- Job: closes the service opening over a 24 V battery, its fuses and a servo drive, so that no finger reaches them (IP20).
- Datum: the drive axle's middle; x toward the tail, y to the right.
- Opening in a flat plate: x -166 to 155 mm, y ±168 mm, except that the corner ahead of x -64 and beyond y 68 is closed. Two notches, x 89 to 125, reach y ±194.
- A spacer 20 mm across stands on the plate at (-82, 105).
- M5 threads in the plate at (-30, ±180) and (50, ±180).
- The servo drive below, x ±48 and y ±80, gives off heat upward.
- Room: 12 mm above the plate, screws included; a scanner beam passes higher.
- Removed at every battery change; 100 a year.

Over live terminals the cover should insulate, and it carries no load. It is therefore flat ABS sheet, 3 mm thick, profile-cut with no forming tool. The outline follows the opening with a 3 mm lap all round, including the strap notches, and steps round the spacer.

The screws sit outside that lap, so four rounded ears, 18 mm wide, reach out to them. Their holes are 6 mm for M5, which lets the cover settle without exact alignment. Four screws free it for a battery change.

Six slots, each 120 x 6 mm and 16 mm apart, lie over the servo drive and let its heat rise. At 6 mm they are well under the 12.5 mm that IP20 allows.

CAD program (CadQuery, mm):

```python
"""Inner cover. Closes the top plate over battery, fuses and control board. x and y count from the drive axle's middle, z from the plate's upper face"""

import math
import cadquery as cq

COVER_T, COVER_LAP, COVER_EAR, COVER_SCREWS = 3, 3, 9, [(x, s * 180) for x in (-30, 50) for s in (1, -1)]
ACCESS_X, ACCESS_Y, ACCESS_CORNER, ACCESS_NOTCH = (-166, 155), 168, (-64, 68), (36, 194)  # opening over battery and electronics
BATTERY_X = 107


def access(grow=0):
    """The opening in the top plate; it leaves the corner with the spacer closed, and has notches for the feet of the battery's strap."""
    (x0, x1), (cx, cy), (width, reach), y = ACCESS_X, ACCESS_CORNER, ACCESS_NOTCH, ACCESS_Y + grow
    a, b = BATTERY_X - width / 2 - grow, BATTERY_X + width / 2 + grow
    side = [(a, y), (a, reach + grow), (b, reach + grow), (b, y), (x1 + grow, y)]
    return [(x0 - grow, -y), (x0 - grow, cy + grow), (cx - grow, cy + grow), (cx - grow, y), *side, *((u, -v) for u, v in side[::-1])]


cover = (
    cq.Workplane("XY")
    .polyline(access(COVER_LAP))
    .close()
    .extrude(COVER_T)
    .edges("|Z")
    .fillet(4)
)
ears = (
    cq.Workplane("XY")
    .pushPoints([(x, y - math.copysign(COVER_EAR, y)) for x, y in COVER_SCREWS])
    .slot2D(4 * COVER_EAR, 2 * COVER_EAR, 90)
    .extrude(COVER_T)
)
screws = cq.Workplane("XY").pushPoints(COVER_SCREWS).circle(6 / 2).extrude(COVER_T)
vents = cq.Workplane("XY").rarray(16, 1, 6, 1).slot2D(120, 6, 90).extrude(COVER_T)  # vents over the servo drive

result = cover.union(ears).cut(screws).cut(vents)
```
